On our slope mower a sliding carriage tensions each track. An M12 threaded rod pushes the carriage forward, either through a 25 mm spring or, at the end of its travel, through a nut. This part passes that push into the carriage's two side plates, which stand 27.5 mm apart.

Two are used per carriage, 800 a year in all, and both places should take the same part. With the rod's axis as datum, the side plates begin up to 22 mm above it and end 82 mm above it. The push is up to 6 kN along the rod, which must slide freely through. Mud and stones reach the place.

The rod runs below the side plates, so the lug hangs from them like a short bracket and bends. At 6 kN and 22 mm that is 132 N m. A plate 27.5 mm wide and 15 thick has a section modulus of 1,031 mm³, so it sees 128 MPa, well under the 355 of S355.

The full width fills the gap, and the lug is welded to both plates. It reaches 73 mm above the rod, which gives at least 51 mm of seam on each side. Below the axis it goes on for 15 mm, so the 25 mm spring is carried all round.

The 13.5 mm hole lets the M12 rod slide, and leaves 7 mm of metal on each side. It is drilled after laser cutting. The two lower corners are rounded to 8 mm. The lug is powder coated with the carriage.

CAD program (build123d, mm):

```python
"""Carriage lug."""

import math
from build123d import *

CLEAR = {3: 3.4, 4: 4.5, 5: 5.5, 6: 6.6, 8: 9, 10: 11, 12: 13.5, 16: 17.5}
FRAME_TOP = 240
CARRIAGE_T = 6
CARRIAGE_W = 39.5
ROD_Z = 152
LUG_T = 15


def outline(corners):
    """A face through corners (x, y), or (x, y, radius) where the corner is rounded."""
    points, runs = [Vector(c[0], c[1]) for c in corners], []
    for k, (corner, point) in enumerate(zip(corners, points)):
        if len(corner) < 3 or not corner[2]:
            runs.append([point])
            continue
        back, ahead = (points[k - 1] - point).normalized(), (points[(k + 1) % len(points)] - point).normalized()
        half = math.radians(back.get_angle(ahead)) / 2
        reach = corner[2] / math.tan(half)
        runs.append([point + back * reach, point + (back + ahead).normalized() * (corner[2] / math.sin(half) - corner[2]), point + ahead * reach])
    edges = []
    for run, following in zip(runs, runs[1:] + runs[:1]):
        if len(run) == 3:
            edges.append(Edge.make_three_point_arc(*run))
        if (following[0] - run[-1]).length > 1e-5:
            edges.append(Edge.make_line(run[-1], following[0]))
    face = Face(Wire(edges))
    return face if face.normal_at().Z > 0 else -face


def holes(d, spots, plane=Plane.XY, depth=30):
    """Round holes through the sheet that lies on plane."""
    add([Solid.make_cylinder(d / 2, depth + 1, Plane(plane.from_local_coords((*spot, -1)), plane.x_dir, plane.z_dir)) for spot in spots], mode=Mode.SUBTRACT)


width = CARRIAGE_W - 2 * CARRIAGE_T
top = FRAME_TOP - 15

with BuildPart() as lug:
    extrude(outline([(-width / 2, -15, 8), (width / 2, -15, 8), (width / 2, top - ROD_Z), (-width / 2, top - ROD_Z)]), LUG_T)
    holes(CLEAR[12], [(0, 0)])

result = lug.part
```
